When the tailgate of a small farm carrier is dropped, it swings down through 180 degrees and has to be caught softly at two places below the bed. This part holds the rubber buffer on one side, 20 mm across with an M6 stud that can be cut to length, and a self-adhesive reflector 50 mm across. Across from the machine's middle and up from the ground, the buffer's centre is at 305 and 278 mm, behind the gate's upright. Above lies a cross member of steel tube, 40 mm wide front to back and 20 mm high with 2 mm walls, with its underside at 335. This part's rear face, which carries the buffer, lies 5 mm ahead of the tube's rear face. A 25 mm square rail crosses its end, with its inner face at 325 and its underside at 330. A falling gate gives each buffer a blow of about 1.3 kN. It lives in rain and mud. 240 a year.

The buffer hangs 57 mm below the cross member, so this is a plate hanging from that member, and its thickness comes from bending at the weld. The weld is 138 mm long, but the buffer sits near its outer end, so I count on half of it. With 6 mm, 1,300 x 57 / 414 gives 179 MPa, and S235 yields at 235. Six millimetres also gives the M6 stud a thread one diameter deep, so no nut is needed.

The plate can take that alone, but the tube above the weld can't. Its 2 mm wall would have to carry the same bending, at least half of it on one side of the plate: 1,300 x 57 / 2 over 69 x 2² / 6 = 46 mm³ is about 800 MPa, so the wall would yield and the plate tip forward. So a 6 mm gusset is welded to the plate's front face, 15 mm inboard of the stud, 50 mm tall and 29 mm long under the tube, to the tube's front wall. The tube then takes the blow as a push at its front wall and a pull at the plate, 31 mm apart: 1,300 x 57 / 31 is about 2.4 kN each. The pull comes in only 3 mm from the tube's rear wall, and 2,400 x 3 / 46 is about 160 MPa, which the tube's underside can bear. The gusset's two tips are cut 5 mm blunt, so that the weld can run round them.

The plate runs from 186 to 333 mm across and down to 262. That leaves room for the reflector beside the buffer, with about 4 mm between them when its centre is at 270 and 295. The upper outer corner is stepped 5 mm down, so the plate passes under the square rail and stays 1 mm off its side. The lower corners are rounded to 6 mm. Plate and gusset are laser-cut, the plate is tapped, and both are welded in place and powder coated with the frame. The flat plate fits either side of the machine, turned over, but the gusset always goes on the face that looks forward. So half of the 240 are mirror images of the model, which shows the left one.

The model, in CadQuery:

```python
"""Tail plate."""

import cadquery as cq

TUBE_H = 20
FRAME_TOP = 355
EDGE_RAIL, EDGE_RAIL_X = 25, 337.5
TAIL_INNER = 186
TAIL_OUTER = 333
TAIL_BOTTOM = 262
TAIL_T = 6
BUFFER_AT = (305, 278)
GUSSET_X = BUFFER_AT[0] - 15  # clear of the stud's thread
GUSSET_T, GUSSET_H, GUSSET_L, GUSSET_TIP = 6, 50, 29, 5  # reaches the tube's front wall; its tips are blunt

top, notch = FRAME_TOP - TUBE_H, EDGE_RAIL_X - EDGE_RAIL / 2 - 1
plate = (
    cq.Workplane("XY")
    .polyline([
        (TAIL_INNER, TAIL_BOTTOM),
        (TAIL_OUTER, TAIL_BOTTOM),
        (TAIL_OUTER, FRAME_TOP - EDGE_RAIL),
        (notch, FRAME_TOP - EDGE_RAIL),
        (notch, top),
        (TAIL_INNER, top),
    ])
    .close()
    .moveTo(*BUFFER_AT)
    .circle(3)
    .extrude(TAIL_T / 2, both=True)
    .edges("|Z and <Y")
    .fillet(6)
)

# The gusset stands on the front face, which is +z on the machine's left; the right one is mirrored
face = TAIL_T / 2
gusset = (
    cq.Workplane("YZ")
    .workplane(offset=GUSSET_X)
    .polyline([
        (top, face),
        (top, face + GUSSET_L),
        (top - GUSSET_TIP, face + GUSSET_L),
        (top - GUSSET_H, face + GUSSET_TIP),
        (top - GUSSET_H, face),
    ])
    .close()
    .extrude(GUSSET_T / 2, both=True)
)

result = plate.union(gusset)
```
